A toy bulldozer's cab needs a handrail at each front corner, 200,000 a year in all. It lies in a plane parallel to the cab's side; u runs rearwards and v up that plane, in mm.

The cab's front wall has three 2.55 mm holes that run along u. Their mouths lie at (67.1, 21.8), (68.8, 45.6) and (73.7, 73.5), and the wall there is 2.2 thick. Inside, the cab's side wall is only 1.4 outboard of the plane. Below v = 19.7 stands a box on the deck, and up to v = 24 a step leaves 1.7 inboard of the plane.

Children will pull at the rail: plan on 90 N, as in EN 71's tension test. It must also survive falls from 900 mm. The cab is ABS.

A thin rail that sticks out at a corner will be hit, so I mould it in PP, which bends and comes back. PP takes no solvent cement, so three 2.4 mm pegs pass through the wall and are staked inside with a hot tip. The program draws the rail as staked. It is moulded without the heads, which would not pass the holes, and with its pegs 4 mm proud of the wall's inside: 4 x 4.5 = 18 mm³ fills one head.

If one peg takes the whole 90 N, it sees 90 / 4.5 = 20 MPa, below PP's yield of about 30. That is for a pull straight out of the wall. Sideways, 90 N on the upright acts 7.7 mm off the wall, and 693 N mm on three pegs of 1.36 mm³ each makes 170 MPa, far past yield. So a hard sideways pull folds the rail over, and it stays bent. PP should fold that far without tearing, but moulded rails must be pulled sideways at 90 N to show that they stay on. The staked heads are 4.8 mm long but only 2.5 wide, because the side wall is 1.4 mm from their middle.

The rail is 3.2 mm round, which just passes the step with its 1.7 mm. It stands about 6 mm off the cab and follows the slant of the front wall, with 4 mm bends. Everything is symmetric about the rail's own plane. That plane is the mould's parting, and it lets one piece serve both sides.

CAD program (build123d, mm):

```python
"""Handrail, as staked in the cab. The moulded shape is rail_with_pegs(4), without the heads."""

import math
from build123d import *

CAB_FOOT = 57
CAB_LEAN = 4.5
RAIL_D = 3.2
RAIL_FEET = ((67.1, 78.7), (68.8, 102.5), (73.7, 130.3))
RAIL_PEG, RAIL_GRIP, RAIL_HEAD = 2.4, 2.2, (4.8, 2.5, 1.6)  # pegs that are staked inside the cab


def rect(u0, u1, v0, v1, radius=0):
    return [(u0, v0, radius), (u1, v0, radius), (u1, v1, radius), (u0, v1, radius)]


def outline(corners, inset=0):
    """The face within the corners, moved inward by inset."""
    points = [Vector(*corner[:2]) for corner in corners]
    hand = math.copysign(1, sum(a.cross(b).Z for a, b in zip(points, points[1:] + points[:1])))
    pieces = []
    for k, point in enumerate(points):
        come, go = (point - points[k - 1]).normalized(), (points[(k + 1) % len(points)] - point).normalized()
        bend = math.atan2(come.cross(go).Z, come.dot(go))
        point += Vector(-come.Y - go.Y, come.X + go.X) * (hand * inset / (1 + come.dot(go)))
        radius = corners[k][2] if len(corners[k]) > 2 else 0
        radius = radius and max(radius - inset * math.copysign(1, hand * bend), 0.6 if inset > 0.5 else 0.2)
        reach = radius * math.tan(abs(bend) / 2)
        crown = point + (go - come).normalized() * radius * (1 / math.cos(bend / 2) - 1) if radius else None
        pieces.append((point - come * reach, crown, point + go * reach))
    return joined(pieces if hand > 0 else [piece[::-1] for piece in pieces[::-1]])


def joined(pieces):
    """The face within arcs (start, crown, end) and sharp corners, joined by straight lines."""
    edges = []
    for (start, crown, end), following in zip(pieces, pieces[1:] + pieces[:1]):
        if crown is not None:
            edges.append(Edge.make_three_point_arc(start, crown, end))
        if (following[0] - end).length > 1e-6:
            edges.append(Edge.make_line(end, following[0]))
    return Face(Wire(edges))


def prism(axis, sketch, start, end, draft=0, inset=0, edge=0):
    """A sketch drawn along an axis from start to end, narrowing by draft; edge rounds its far end. Sketches lie in (y, z), (x, z) or (x, y)."""
    face = outline(sketch, inset) if isinstance(sketch, list) else sketch
    plane = {"x": Plane.YZ.offset(start), "y": Plane.XZ.offset(-start), "z": Plane.XY.offset(start)}[axis]
    solid = extrude(face, abs(end - start), dir=(0, 0, 1), taper=draft, mode=Mode.PRIVATE).solid()
    if edge:
        solid = solid.fillet(edge, solid.faces().sort_by(Axis.Z)[-1].edges())
    return (solid.mirror(Plane.XY) if (end > start) == (axis == "y") else solid).moved(plane.location)


def rod(axis, at, d, start, end, draft=0, edge=0):
    """A round boss, pin or hole of diameter d at start, narrowing by draft toward end."""
    origin = {"x": (start, *at), "y": (at[0], start, at[1]), "z": (*at, start)}[axis]
    way, length = Vector(*(float(axis == name) for name in "xyz")) * math.copysign(1, end - start), abs(end - start)
    solid = Solid.make_cone(d / 2, d / 2 - length * math.tan(math.radians(draft)), length) if draft else Solid.make_cylinder(d / 2, length)
    if edge:
        solid = solid.fillet(edge, solid.faces().sort_by(Axis.Z)[-1].edges())
    return solid.moved(Plane(origin, z_dir=way).location)


def pad(*solids):
    add(list(solids))


RAIL_POINTS = [(x, (z - CAB_FOOT) / math.cos(math.radians(CAB_LEAN))) for x, z in RAIL_FEET]


def rail_with_pegs(proud):
    """Drawn in its own plane: x as on the vehicle, y up the cab's side. The pegs stand proud of the wall's inside."""
    low, middle, high = RAIL_POINTS
    with BuildPart() as rail:
        with BuildLine() as path:
            FilletPolyline((low[0] - 0.15, low[1]), (59.4, low[1]), (61.3, middle[1]), (65.2, high[1]), (high[0] - 0.4, high[1]), radius=4)
        with BuildSketch(Plane(path.line @ 0, z_dir=path.line % 0)):
            Circle(RAIL_D / 2)
        sweep()
        pad(rod("x", (middle[1], 0), RAIL_D - 0.4, 61.3, middle[0] - 0.4), *(rod("x", (v, 0), RAIL_PEG, x - 1, x + RAIL_GRIP + proud) for x, v in RAIL_POINTS))
    return rail.part


def rail_heads():
    long, wide, high = RAIL_HEAD
    return [prism("x", rect(v - long / 2, v + long / 2, -wide / 2, wide / 2, 1), x + RAIL_GRIP, x + RAIL_GRIP + high) for x, v in RAIL_POINTS]


with BuildPart() as rail:
    add(rail_with_pegs(0))
    pad(*rail_heads())

result = rail.part
```
